This piece closes one end of a robot floor track and holds the buffers that stop the carriage. Heights are from its lower edge, widths from the track's middle. Behind it, two steel flanges 85 mm high span 350 to 500 mm on each side, each with M20 threads at 483 mm, 23 and 63 mm up. A buffer with an M10 stud sits at 427 mm on each side, 155 mm up, and may push outward with 12 kN. People step on and off a walkway that lies 58 mm up, and rail covers end against the piece with their tops at 189 mm. Hands and shins will meet its edges. Two per track, so 600 a year.

Everything hangs on two upright legs that must hold the buffers against a push away from the flanges. I cut the piece from 20 mm S355, 1,000 x 190 mm, which just covers the ends of the rail covers.

A notch 520 mm wide runs down to 35 mm, 23 mm below the walkway, so there is no lip to trip on. It leaves legs 240 mm wide.

The buffer sits 92 mm above the upper screw: 12 kN x 92 mm is 1.1 kN m, a mean of 76 MPa across the leg less its 22 mm hole. The screws are 56 mm further out than the buffer, so stress gathers beside the upper one and may reach yield there. That needs a test.

The laser cuts the outline with 5 mm corners. The M10 threads are cut in the plate itself, and both faces get a milled 1 mm chamfer for the hands.

The model, in build123d:

```python
"""End plate, drawn lying on the face that meets the flanges: height runs along Y from the lower edge. BED_Z (the lower edge) and BUFFER_Z are heights above the floor."""

from build123d import *

SIDES = (-1, 1)  # left and right, or near and far
CLEAR = {4: 4.5, 5: 5.5, 6: 6.6, 8: 9, 10: 11, 12: 13.5, 16: 17.5, 20: 22}  # ISO 273 medium
BED_W = 1000
BED_Z = 60
END_T, END_H, END_R, END_EDGE = 20, 190, 5, 1
NOTCH_W, NOTCH_SILL = 520, 35
END_BOLT_X, END_BOLT_Z = 483, (23, 63)
BUFFER_X = 427
BUFFER_Z = 215
HIGH = (Align.CENTER, Align.CENTER, Align.MAX)


def holes(points, d, depth, plane):
    """Holes that start on the plane and run against its normal."""
    with Locations(plane), Locations(*points):
        Cylinder(d / 2, depth, align=HIGH, mode=Mode.SUBTRACT)


def level(z):
    return Plane.XY.offset(z)


END_BOLT_HOLES = [(s * END_BOLT_X, z) for s in SIDES for z in END_BOLT_Z]
END_BUFFER_HOLES = [(s * BUFFER_X, BUFFER_Z - BED_Z) for s in SIDES]


def end_plate_outline():
    with BuildSketch() as outline:
        Rectangle(BED_W, END_H, align=(Align.CENTER, Align.MIN))
        with Locations((0, NOTCH_SILL)):
            Rectangle(NOTCH_W, END_H, align=(Align.CENTER, Align.MIN), mode=Mode.SUBTRACT)
        fillet(outline.vertices(), END_R)
    return outline.sketch


with BuildPart() as plate:
    extrude(end_plate_outline(), END_T)
    chamfer([edge for face in plate.faces().filter_by(Plane.XY) for edge in face.edges()], END_EDGE)
    holes(END_BOLT_HOLES, CLEAR[20], END_T, level(END_T))
    holes(END_BUFFER_HOLES, 10, END_T, level(END_T))

result = plate.part
```
